This lever turns the bow planes of a small submarine. A pushrod pulls and pushes it, and it turns the planes' shaft through 30° each way, under water.

Datum: the shaft's axis and the lever's inboard face. The shaft is 6.35 mm. It is gripped by a knurled brass hub, 11.06 mm across and 6.4 mm in the bore, which occupies 1 to 6 mm from the datum face; the lever must hold this hub. The hub's M3 set screw lies 3.5 mm from the face, square to the lever, and must be reachable. A fixed bearing ear begins at 6.2 mm.

The pushrod is 2 mm spring wire. It hooks in 18 mm from the shaft with a Z-bend of 3 mm radii, whose crossing is centred 1.25 mm from the datum face. With the planes jammed, the servo puts 0.3 N m on the shaft, or 17 N at the wire. One a boat, 2,000 a year.

Plastic alone would creep under a set screw, so the brass hub takes the grip and the lever only has to hold the hub. I mould it in glass-filled nylon, which is stiff and strong.

The hub presses into a cup 14 mm across with an 11 mm pocket, 5 mm deep, over a 1 mm floor. A 3.1 mm hole through the cup's wall lets the set screw in; the screw then also keys hub and lever together. At 6 mm high, the cup stays 0.2 mm from the ear.

The blade is 2.5 mm thick, centred on the wire's crossing. At the cup's edge it is 7.3 mm wide: 17 x 11 = 187 N mm over 22 mm³ gives 8 MPa.

The eye is 2.1 mm, countersunk from both sides to leave a land of 0.8 mm. A straight hole through 2.5 mm would not let the curved bend pass.

The part in CadQuery (millimetres):

```python
"""Bow arm."""

import cadquery as cq

DRAFT = 1
BOW_SHAFT_D = 6.35
ARM_HUB, ARM_T, ARM_HOLES, ARM_SCREW_Z, ARM_WINDOW = (12, 6), 2.5, (11, 18), 3.5, 3.1
HUB = (9, 5)
BOW_CUP_D = 14
BOW_HUB_D = 11
WIRE_D = 2
EYE_D, EYE_LAND = WIRE_D + 0.1, 0.8  # a horn's eye is countersunk from both sides, so that the bend passes


def eye(bore=EYE_D):
    """The hole for a pushrod's Z-bend, about z: a short land between two countersinks."""
    out = ARM_T / 2
    mouth = (EYE_D - EYE_LAND) / 2 + out
    land = bore / 2 + out - mouth
    return (
        cq.Workplane("XZ")
        .polyline([(0, -out), (mouth, -out), (bore / 2, -land), (bore / 2, land), (mouth, out), (0, out)])
        .close()
        .revolve(360, (0, 0), (0, 1))
    )


reach = ARM_HOLES[1]
high = ARM_HUB[1]

cup = cq.Workplane("XY").circle(BOW_CUP_D / 2).extrude(high, taper=DRAFT)
blade = (
    cq.Workplane("XY")
    .polyline([(0, -4), (reach + 3.2, -3), (reach + 3.2, 3), (0, 4)])
    .close()
    .extrude(ARM_T)
    .edges("|Z and >X")
    .fillet(2.8)
)
window = cq.Workplane("XZ").center(0, ARM_SCREW_Z).circle(ARM_WINDOW / 2).extrude(BOW_CUP_D, both=True)

result = (
    cup.union(blade)
    .faces(">Z")
    .workplane(origin=(0, 0, 0))
    .cboreHole(BOW_SHAFT_D + 0.4, BOW_HUB_D, HUB[1])
    .cut(eye().translate((reach, 0, ARM_T / 2)))
    .cut(window)
)
```
